A tool carriage runs along a box beam, with its back plate in front and a guide rail underneath. Two of these brackets join plate and rail blocks, so 48 are needed a year.

Take x = 0 at the beam's middle, with heights from the deck below. The beam fills x = ±45, z = 57 to 187, with its corners rounded to 3 mm. The guide block hangs under it with its mounting face at z = 28 and four M4 threads at x = ±13, y = ±13.

The back plate's rear face is at x = 48. It offers two M6 threads at y = ±35, z = 230, above the beam. Its foot, also at z = 28, has two M5 threads at x = 53, y = ±35.

Each bracket carries up to 143 N of carriage weight. It must never touch the beam, and both fixings to the plate are to be used.

The two fixings lie above and below the beam, and the plate blocks the front. The bracket therefore goes round the back: an ear, a top, a rear leg and a sole, from one strip with three bends.

It is 6 mm 5052-H32, 120 mm wide, laser-cut and bent. The inside radius is 10 mm, about 1.7 times the thickness, which this temper bends without cracking. The strip stays 4 mm clear of the beam's top and back, and nearly 3 mm clear of its rounded corners.

Strength is no issue. Were the sole alone to carry 143 N from the M5 screws to the block, 53 mm away, it would see 7.6 N m over 720 mm³, or 10.5 MPa. It would drop about 0.05 mm, and the loop round the back stiffens it further.

Three bends add up their errors, so the holes are drilled in a jig afterwards. All have normal screw clearance, which lets the sole be drawn against the plate's foot before the ear is tightened.

CAD program (FreeCAD, mm):

```python
"""Hook."""

import FreeCAD as App
import Part
from FreeCAD import Vector

X = Vector(1, 0, 0)
Z = Vector(0, 0, 1)


def grid(xs, ys, zs):
    return [Vector(x, y, z) for y in ys for x in xs for z in zs]


def pair(half, middle=0):
    return (middle - half, middle + half)


CLEAR = {3: 3.4, 4: 4.5, 5: 5.5, 6: 6.6, 8: 9, 10: 11, 12: 13}
GUIDE = {20: (20, 17.5, 5, 8.5, 44, 77.5, 30, (36, 32)), 15: (15, 15, 4, 5.3, 34, 61.4, 28, (26, 26))}
BEAM_W = 90
BEAM_H = 130
BEAM_Z = 122
RAIL_SEAT = 11  # wall under a size 15 rail
BEAM_SEAT_Z = -BEAM_H / 2 - 1
MOD_X = -15
MOD_W = 44
MOD_WALL = 4
MOD_PAD_X = MOD_W / 2 - MOD_WALL + RAIL_SEAT
WRAP_T, WRAP_R, WRAP_GAP = 6, 10, 4  # the strip's thickness, its inside bend radius and its gap to the beam
HOOK_L = 120
HOOK_EAR = 57
HOOK_EAR_SCREW = 39
HOOK_SCREWS = pair(35)
BACK_X, BACK_T = MOD_X + MOD_PAD_X + GUIDE[15][6] + WRAP_T, 10
BACK_Z = BEAM_Z + BEAM_SEAT_Z - GUIDE[15][6]
HOOK_TOP = BEAM_Z + BEAM_H / 2 + WRAP_GAP


def outline(corners, y=0):
    """A polygon with square corners, across y; a corner's third number is its own radius."""
    points = [Vector(c[0], y, c[1]) for c in corners]
    bends = []
    for i, (p, c) in enumerate(zip(points, corners)):
        r = c[2] if len(c) > 2 else 0
        back = (points[i - 1] - p).normalize()
        ahead = (points[(i + 1) % len(points)] - p).normalize()
        middle = p + (back + ahead) * (r * (1 - 0.5 ** 0.5))
        bends.append((r, p + back * r, middle, p + ahead * r))
    edges = []
    last = bends[-1][3]
    for r, start, middle, end in bends:
        edges.append(Part.LineSegment(last, start).toShape())
        if r:
            edges.append(Part.Arc(start, middle, end).toShape())
        last = end
    return Part.Face(Part.Wire(edges))


def drilled(shape, spots, way, d, depth):
    return shape.cut([Part.makeCylinder(d / 2, depth, p, way) for p in spots])


def block_holes(size, z=0):
    along, across = GUIDE[size][7]
    return grid(pair(along / 2), pair(across / 2), [z])


def make_hook():
    """Wraps the box beam: its ear is screwed to the back plate, its sole carries a guide block."""
    t, r = WRAP_T, WRAP_R
    left, right = -BEAM_W / 2 - WRAP_GAP, BACK_X + BACK_T + 4
    ear_top = HOOK_TOP + HOOK_EAR
    section = outline([
        (BACK_X, ear_top),
        (BACK_X, HOOK_TOP, r + t),
        (left, HOOK_TOP, r),
        (left, BACK_Z, r),
        (right, BACK_Z),
        (right, BACK_Z - t),
        (left - t, BACK_Z - t, r + t),
        (left - t, HOOK_TOP + t, r + t),
        (BACK_X - t, HOOK_TOP + t, r),
        (BACK_X - t, ear_top),
    ], -HOOK_L / 2)
    hook = section.extrude(Vector(0, HOOK_L, 0))
    hook = drilled(hook, grid([BACK_X], HOOK_SCREWS, [HOOK_TOP + HOOK_EAR_SCREW]), -X, CLEAR[6], WRAP_T)
    hook = drilled(hook, block_holes(15, BACK_Z), -Z, CLEAR[4], WRAP_T)
    hook = drilled(hook, grid([BACK_X + BACK_T / 2], HOOK_SCREWS, [BACK_Z]), -Z, CLEAR[5], WRAP_T)
    return hook


result = make_hook()
Part.show(result)
```
